An operator steers a balanced load with both hands on a frame: an upright steel bar with a grip on either side. This part is one of the grips.

- Bar: its side face is flat, 30 mm wide. Joints to it may lie up to 600 mm apart.
- Push buttons beside the bar reach out to 160 mm from its face, level with the grip. Gloved fingers must pass between them and the grip.
- The operator holds it anywhere from low to high as the load rises, over at least 450 mm.
- Two posts for the button panel, 12 mm across, are welded on 140 mm from the bar's face, one at the top and one at the bottom. They need a straight seat.
- Misuse: 300 N at the grip, in any direction.
- Bare hands, sweat and coolant.
- 400 a year.

Sweat and coolant attack paint where hands rub it off, so the grip is bare 304 stainless. A tube of 22 × 2 mm fills a gloved hand and bends in one piece into a U, with both ends welded to the bar.

The upright runs 195 mm from the bar's face. Its inner side is then at 184 mm, which leaves 24 mm for fingers beside the buttons.

The legs are 590 mm apart. With bends of 45 mm radius, 500 mm of straight grip remain. The bends begin 150 mm from the bar, so the panel's posts, which end at 146 mm, still sit on straight tube.

Pushed with 300 N across its plane right beside one leg, that leg takes nearly all of it: 300 N × 195 mm on a section modulus of 577 mm³ is 101 MPa, about half the yield strength.

CAD program (FreeCAD, mm):

```python
"""Handle loop, drawn lying flat: x runs out from the bar's face, y runs up the bar, and the origin is the middle of the lower leg's end."""

import FreeCAD as App
import Part
from FreeCAD import Vector

HANDLE_W = 430
HANDLE_Z = (-1020, -430)
HANDLE_D = 22
HANDLE_R = 45
HANDLE_BAR = (40, 30)

X, Y, Z = Vector(1, 0, 0), Vector(0, 1, 0), Vector(0, 0, 1)

LOOP_REACH, LOOP_H, LOOP_WALL = (HANDLE_W - HANDLE_BAR[0]) / 2, HANDLE_Z[1] - HANDLE_Z[0], 2


def bend(d, start, direction, centre):
    disc = Part.Face(Part.Wire(Part.makeCircle(d / 2, start, direction)))
    return disc.revolve(centre, Z, 90)


def rod(d):
    leg = LOOP_REACH - HANDLE_R
    lower = Part.makeCylinder(d / 2, leg, Vector(0, 0, 0), X)
    grip = Part.makeCylinder(d / 2, LOOP_H - 2 * HANDLE_R, Vector(LOOP_REACH, HANDLE_R, 0), Y)
    upper = Part.makeCylinder(d / 2, leg, Vector(0, LOOP_H, 0), X)
    lower_bend = bend(d, Vector(leg, 0, 0), X, Vector(leg, HANDLE_R, 0))
    upper_bend = bend(d, Vector(LOOP_REACH, LOOP_H - HANDLE_R, 0), Y, Vector(leg, LOOP_H - HANDLE_R, 0))
    return lower.multiFuse([lower_bend, grip, upper_bend, upper]).removeSplitter()


piece = rod(HANDLE_D).cut(rod(HANDLE_D - 2 * LOOP_WALL))

result = piece
Part.show(result)
```
